- The drive in a walking robot's knee shows between the leg's covers when the knee bends. It needs a smooth dark sleeve, which must also carry a thin curved guard that keeps fingers out.
- Lengths are along the knee axis, from the drive's output face.
- Drive: 112 mm across from 12 to 72 mm, but for a shallow groove, 110 mm across, from 33.4 to 39.6 mm. Below 12 mm it steps in to 85 mm, with bolt heads standing in the step.
- Shin link: turns against the output face at 0.
- Thigh-side link: stands still, with its face at 72 mm.
- Finger guard: a light shell fixed round the sleeve's outside and made to suit it. At mid-length its inside has a radius of 69 mm. It stands on a foot 6 mm wide at each end of the sleeve.
- Load: a hand pushing on the guard.
- 40 a year; the maker has no moulds.

A plain tube does both jobs. Its bore is drawn at 112.2 mm, to slide over the drive and be bonded there with 0.1 mm of glue all round. Powder printing holds such a bore only to about 0.3 mm either way, so some sleeves come out too tight. I try each one on its drive, sand the bore until it slides, and keep paint out of it. The drive backs it up from 12 mm on. The first 11 mm of the sleeve stand free over the step, and one of the guard's feet sits there, with its middle 8 mm from the drive's edge. If a hand pushes right over that foot with 150 N, spread over 60 mm, the wall of 1.9 mm bends with 150 × 8 / (60 × 1.9² / 6) = 33 MPa. Printed PA12 breaks at about 45 MPa, so the wall is enough.

It starts 1 mm from the output face, clear of the turning shin link, and ends 0.3 mm short of the fixed link. At 70.7 mm long it also hides the step and its bolt heads.

The outside is a plain 116 mm cylinder, which gives the guard's feet a simple surface to bond to. The end corners have 0.4 mm chamfers.

I print it in PA12 powder with the other dark covers and paint it black. Because it is bonded, a new knee drive needs a new sleeve, and a new guard with it.

CAD program (CadQuery, mm):

```python
"""Knee barrel."""

import cadquery as cq

LEAD_IN = 0.4  # chamfer of seats and turned edges

# The sizes of the leg's joint module
od = 112
bearing = (50, 80, 13)
standoff = 2
reducer_l = 22
rotor_width = 4
winding_l = 18

bearing_z = 4
bearing_end = bearing_z + bearing[2]
reducer_z = bearing_end + standoff
reducer_end = reducer_z + reducer_l
wall_z = reducer_end + 0.5
winding_z = wall_z + rotor_width + 1
plate_z = winding_z + winding_l + 1
brake_z = plate_z + 3
back = brake_z + 3.5  # the face that sits on its link

inner, outer = od + 0.2, od + 4
z0, z1 = 1, back - 0.3
edge = LEAD_IN

result = (
    cq.Workplane("XY", origin=(0, 0, z0))
    .circle(outer / 2)
    .circle(inner / 2)
    .extrude(z1 - z0)
    .edges("%CIRCLE")
    .chamfer(edge)
)
```
